Under the cap of a 240 V solenoid valve, the coil's connections need an insulating base. It also centres the cap. Heights are from the solenoid's flat end; "back" is the side where the leads leave.

- **Iron core:** two M3 threads, 11 either side and 2 behind the axis. On the axis an M4 screw holds an earth tag, which must lie on the metal; its lead runs to the back.
- **Coil tower:** about 8.6 x 4.6, centred 11.1 in front of the axis, ending at 3.
- **Rectifier:** round, 9 across and 5.5 high, with four leads upward. It needs a fixed place.
- **Cap:** slides on from above. Inside it is 38.8 across, with a flat back 22.4 from the axis, and narrows upward by 2° a side. A slot 13 wide runs up its back from the rim. Leads use it above 7; close it at the base.

Indoors, beside a warm coil. 2,000 a year for five years.

Mains connections on a warm coil call for a flame-retardant insulator, and the shape is full of openings. An injection moulding in PC-ABS V0 gives both, and it draws straight from a two-plate mould.

- **Floor:** 3 thick, level with the top of the coil's tower. It has two 3.4 holes for the M3 screws.
- **Rim:** 4 high and about 1.5 thick. It follows the cap's inside, with the same 2° lean and 0.25 of play, so the cap centres itself as it slides on.
- **Earth opening:** 9.5 wide, from the M4 screw toward the back. The tag lies on iron, and no plastic can creep under the screw.
- **Tower opening:** 9.6 x 5.6, about 0.5 clear all round.
- **Rectifier seat:** a round recess, 9.2 across and 1 deep, behind one of the screws.
- **Tongue:** 12.5 wide, at the back of the floor. It fills the cap's 13 slot there and leaves the upper part free for the leads.

The model, in FreeCAD:

```python
"""Terminal base. Z runs upward, with the solenoid's flat end at 93 (END_Z); the back is toward +Y."""

import FreeCAD as App
import Part
from FreeCAD import Vector
from math import cos, radians, sin, tan

BOLT_CLEAR = 3.4
END_Z = 93
PIN_PITCH = 4
PIN_Y = -11.1
TOWER_SLOT = 5.6
CAP_Z = 89.5
CAP_D = 43
CAP_DRAFT = 2
CAP_BACK_Y, CAP_FLANK = 24, 8  # two flat flanks run from the cap's round to its flat back
WIRE_WAY_W = 13
FLOOR_T = 3
RIM_T = 1.5
RIM_H = 4
POSTS = [(-11, 2), (11, 2)]
RECTIFIER_AT = (10.5, 11.5)
RECTIFIER_D = 9
RECTIFIER_SEAT = 1
EARTH_SLOT_W = 9.5
EARTH_SLOT_L = 12
WALL = 2
MOULD_PLAY = 0.25
DRAFT = 1
ROOT_R = 0.5
PLAY = 0.1


def lean(length, angle):
    return length * tan(radians(angle))


FLOOR_Z = END_Z + FLOOR_T


def disc(d, z0, z1, at=((0, 0),)):
    """A round boss or hole along Z, d across, from z0 up to z1, at each place."""
    return [Part.makeCylinder(d / 2, z1 - z0, Vector(x, y, z0)) for x, y in at]


def level_edges(shape, z):
    """The level edges at that height."""
    return [e for e in shape.Edges if abs(e.CenterOfMass.z - z) < 0.01 and e.BoundBox.ZLength < 0.01]


def cap_outline(z, inset, rise=0, draft=0):
    """The cap's drafted outline at z, set in by inset: a round, two flanks and a back.

    With rise it is moved along Z by that much, and narrowed by draft on the way.
    """
    shrink = lean(abs(rise), draft)
    inset += lean(z - CAP_Z, CAP_DRAFT) + shrink
    r, back = CAP_D / 2 - inset, CAP_BACK_Y + ROOT_R - inset
    corner_r = WALL + ROOT_R - shrink
    flank = radians(CAP_FLANK)
    middle = radians((CAP_FLANK + 90) / 2)
    x, y = r * cos(flank), r * sin(flank)

    # centre of the right corner's round, which touches the flank and the back
    cy = back - corner_r
    cx = (r - corner_r - cy * sin(flank)) / cos(flank)
    fx, fy = cx + corner_r * cos(flank), cy + corner_r * sin(flank)
    mx, my = cx + corner_r * cos(middle), cy + corner_r * sin(middle)

    def at(px, py):
        return Vector(px, py, z + rise)

    return Part.Wire([
        Part.Arc(at(-x, y), at(0, -r), at(x, y)).toShape(),
        Part.LineSegment(at(x, y), at(fx, fy)).toShape(),
        Part.Arc(at(fx, fy), at(mx, my), at(cx, back)).toShape(),
        Part.LineSegment(at(cx, back), at(-cx, back)).toShape(),
        Part.Arc(at(-cx, back), at(-mx, my), at(-fx, fy)).toShape(),
        Part.LineSegment(at(-fx, fy), at(-x, y)).toShape(),
    ])


def cap_block(z, inset, rise, draft):
    """A solid on the cap's outline at z that narrows by draft along rise."""
    return Part.makeLoft([cap_outline(z, inset), cap_outline(z, inset, rise, draft)], True, True)


def slot(start, end, width):
    """A slot through the floor, between the centres of its two round ends."""
    a, b = Vector(start[0], start[1], END_Z), Vector(end[0], end[1], END_Z)
    along = (b - a).normalize() * (width / 2)
    side = Vector(-along.y, along.x, 0)
    wire = Part.Wire([
        Part.Arc(a + side, a - along, a - side).toShape(),
        Part.LineSegment(a - side, b - side).toShape(),
        Part.Arc(b - side, b + along, b + side).toShape(),
        Part.LineSegment(b + side, a + side).toShape(),
    ])
    return Part.Face(wire).extrude(Vector(0, 0, FLOOR_T))


inset = WALL + MOULD_PLAY
p = cap_block(END_Z, inset, FLOOR_T + RIM_H, CAP_DRAFT)  # its rim centres the cap
p = p.cut(cap_block(FLOOR_Z + RIM_H, inset + RIM_T, -RIM_H, DRAFT))
p = p.makeFillet(ROOT_R, level_edges(p, FLOOR_Z))

# this tongue shuts the cap's slot
tongue_w = WIRE_WAY_W - 2 * MOULD_PLAY
tongue = Part.makeBox(tongue_w, inset, FLOOR_T, Vector(-tongue_w / 2, CAP_BACK_Y - MOULD_PLAY - inset, END_Z))
p = p.fuse(tongue).removeSplitter()

cuts = disc(RECTIFIER_D + 2 * PLAY, FLOOR_Z - RECTIFIER_SEAT, FLOOR_Z, [RECTIFIER_AT])
cuts += disc(BOLT_CLEAR, END_Z, FLOOR_Z, POSTS)
# for the earth tag on the core, and for the coil's tower
cuts.append(slot((0, 0), (0, EARTH_SLOT_L), EARTH_SLOT_W))
cuts.append(slot((-PIN_PITCH / 2, PIN_Y), (PIN_PITCH / 2, PIN_Y), TOWER_SLOT))

result = p.cut(cuts).removeSplitter()
Part.show(result)
```
